A disc magnet stands on top of a short steel stem in a moving ornament, and throws off other magnets that sweep past above it. It needs a holder. The datum is the stem's upper end.

- Stem: 2.8 mm across, knurled at the end. Decorative grooves begin 3.25 mm below the end and must stay in view.
- Magnet: ferrite, 8 mm across and 3 thick, lying on the stem's end with its upper face open. The passing magnets push it down and sideways; they never pull it.
- A ball sweeps past 3 mm above the magnet. The holder may not rise above the magnet's face by more than 0.5 mm.
- Up to 20 mm across is free.
- The holder must not weaken the magnet's field, and goes on after the stem is painted.
- Black, for dry rooms; 50,000 a year.

Steel would short-circuit the field, so the holder is moulded in black ABS: a round cup, 11 mm across and 6 high.

Its lower 3 mm is a hub with a hole of 2.77 mm, a light press on the knurled 2.8 stem. It ends just above the first groove. The stem's end comes flush with the cup's floor, so steel and plastic carry the magnet together.

The upper 3 mm takes the magnet, whose face ends level with the rim and keeps the full 3 mm to the ball. The seat is 8.4 across at the bottom, to centre the magnet, and opens to 9 over the upper half, which leaves room for glue. The wall is 1.3 mm at the seat and 1.0 at the mouth. As nothing pulls on the magnet, glue is enough.

The outside tapers by 0.6 degrees toward the bottom, and seat and hole lie along the same pull, so a simple two-part tool makes it.

CAD program (CadQuery, mm):

```python
"""Magnet cup, rim up. Its lower face is on z = 0; the stem's upper end, the brief's datum, is at z = 3."""

from math import radians, tan
import cadquery as cq

draft_angle = 0.6
slope = tan(radians(draft_angle))
knurl_fit = 0.03
magnet_gap = 0.4
cup_d = 11
cup_h = 6
cup_mouth = 9
magnet_d, magnet_h = 8, 3  # lies on the stem's end
stem_d = 2.8

cup = (
    cq.Workplane("XZ")
    .polyline([(0, 0), (cup_d / 2 - cup_h * slope, 0), (cup_d / 2, cup_h), (0, cup_h)])
    .close()
    .revolve(360, (0, 0), (0, 1))
    .faces("<Z")
    .edges()
    .fillet(0.5)
)
cup = (
    cup.faces(">Z")
    .workplane(origin=(0, 0, cup_h))
    .cboreHole(stem_d - knurl_fit, magnet_d + magnet_gap, magnet_h)
    .faces(">Z")
    .workplane(origin=(0, 0, cup_h))
    .hole(cup_mouth, magnet_h / 2)
)

result = cup
```
